A mower's plastic fuel tank, about 2.7 kg when full, stands on two round feet of 28 mm diameter, 470 mm apart, each with an M8 thread in its underside. Beside each foot, on the side away from the other, runs a steel cross-piece of the frame, 46 mm wide and 16° off square to the line through both feet. Its underside is level with the foot's, and its near edge is about 55 mm from the thread's axis along that line. Each foot needs a support fixed to that cross-piece for good, with the tank still removable from below. Allow for jolts of five times the weight, in rain and with spilt petrol. Yearly quantity: 600.

Foot and cross-piece end at the same level, so a flat plate does the job with no bend: the foot stands on it, and its far end goes under the cross-piece, where it is welded.

It is laser cut from 4.76 mm S235, 88 x 40 mm. From the screw it reaches 70 mm, which gives about 15 mm of overlap for the weld, from 10 mm at one edge of the plate to 21 mm at the other. At the other end 18 mm is left beyond the slot's centre, more than the foot's radius. The slot, 9 mm wide and 15 mm long, runs along the plate and lets an M8 screw in from below. A round 9 mm hole would have too little play for the moulded tank. Over the 470 mm between the feet, the tank's polyethylene grows about 2 mm more than the steel frame when it warms by 30 °C, and two round holes together would allow only 1 mm. The two slots allow 7 mm. A washer 24 mm across under the screw's head covers the slot, and the screw is tightened only lightly and held by thread lock, so that the foot can slide.

Half the tank at five times its weight is about 66 N. At 55 mm that bends the plate with 3.6 N·m, or 24 MPa. Corners of 8 mm radius leave no points near hands and hoses, and the laser-cut edges are deburred all round. Once welded, the plate is painted with the cross-piece against rust, in a paint that withstands petrol.

The part in FreeCAD (millimetres):

```python
"""Tank bracket."""

import FreeCAD as App
import Part
from FreeCAD import Vector

T5 = 4.76
CLEAR = {3: 3.4, 4: 4.5, 5: 5.5, 6: 6.6, 8: 9, 10: 11, 12: 13.5}
SLOT_L = 15  # overall, along the plate: the plastic tank grows more than the frame

plate = Part.makeBox(88, 40, T5, Vector(26 - 88 / 2, -40 / 2, 0))
corners = [e for e in plate.Edges if abs(e.tangentAt(e.FirstParameter).z) > 0.99]
plate = plate.makeFillet(8, corners)

r = CLEAR[8] / 2
x = SLOT_L / 2 - r
outline = Part.Wire([
    Part.LineSegment(Vector(-x, -r, 0), Vector(x, -r, 0)).toShape(),
    Part.Arc(Vector(x, -r, 0), Vector(x + r, 0, 0), Vector(x, r, 0)).toShape(),
    Part.LineSegment(Vector(x, r, 0), Vector(-x, r, 0)).toShape(),
    Part.Arc(Vector(-x, r, 0), Vector(-x - r, 0, 0), Vector(-x, -r, 0)).toShape(),
])
slot = Part.Face(outline).extrude(Vector(0, 0, T5))

bracket = plate.cut(slot)

result = bracket
Part.show(result)
```
